Four of these guide a small laboratory lift, so we need 3,200 a year. Datum: the axis of the bar on which the block slides, running along z.

The bar is anodised aluminium, 10 mm across. A 4 mm neck joins it on the −x side to a web whose face is at x −8. The block must not come off the bar in any direction across it.

The carriage plate lies against the block at x 15.25. It is 4 mm thick, with 3.4 mm holes at y 0, z ±7. To the sides there is room to y ±15.

The load is 60 N along y, either way. Each stroke is 150 mm at up to 50 mm/s, without grease. Upper and lower blocks span 110 mm overall, and the carriage may lean by 0.1°. Solvent vapour is present.

A ball carriage would be more accurate than a lean of 0.1° asks. The block is acetal, which slides dry on anodised aluminium and stands up to common solvents. It is sawn from bar and milled.

The bore is 10.2 mm. Its 0.2 mm of play over 110 mm lets the carriage lean by 0.1°, as allowed.

A 5 mm slit clears the 4 mm neck by 0.5 mm a side. It is half the bar's width, so the jaws hold the bar in every direction across it. They are 4.9 mm thick beside the bore, where the load acts.

At 25 mm high the block carries 60 / (10 × 25) = 0.24 MPa, a light pressure for acetal.

The body is 22 × 20 mm and ends 1.25 mm short of the rail's web. Most of its depth lies towards the plate, to hold two M3 threads 6.8 mm deep. Their drilled holes stop 1 mm before the bore, so the sliding face stays whole.

The part in CadQuery (millimetres):

```python
"""Slide block."""

import cadquery as cq

BAR_D = 10
PLATE_X = 15.25
BLOCK_H, BLOCK_SCREWS = 25, (-7, 7)
PITCH = {3: 0.5, 4: 0.7, 5: 0.8, 6: 1, 12: 1.5}  # M12 is the fine thread of glands and plugs


def tapped(m, depth):
    """A tapped hole with its drill point, going down along -x from the origin."""
    r = (m - PITCH[m]) / 2
    drilled = depth + 3 * PITCH[m]
    return (
        cq.Workplane("XY")
        .polyline([
            (1, 0),
            (1, m / 2),
            (-depth, m / 2),
            (-depth, r),
            (-drilled, r),
            (-drilled - 0.6 * r, 0),
        ])
        .close()
        .revolve(360, (0, 0, 0), (1, 0, 0))
    )


BLOCK = (PLATE_X - 22, PLATE_X, -10, 10)
BLOCK_BORE, BLOCK_GAP = BAR_D + 0.2, 5

x0, x1, y0, y1 = BLOCK
part = (
    cq.Workplane("XY")
    .box(x1 - x0, y1 - y0, BLOCK_H)
    .translate(((x0 + x1) / 2, (y0 + y1) / 2, 0))
    .edges("|Z")
    .fillet(1)
)

bore = cq.Workplane("XY").circle(BLOCK_BORE / 2).extrude(BLOCK_H, both=True)
gap = cq.Workplane("XY").center(-5, 0).rect(10, BLOCK_GAP).extrude(BLOCK_H, both=True)
part = part.cut(bore).cut(gap)

for z in BLOCK_SCREWS:
    part = part.cut(tapped(3, 6.8).translate((PLATE_X, 0, z)))

result = part
```
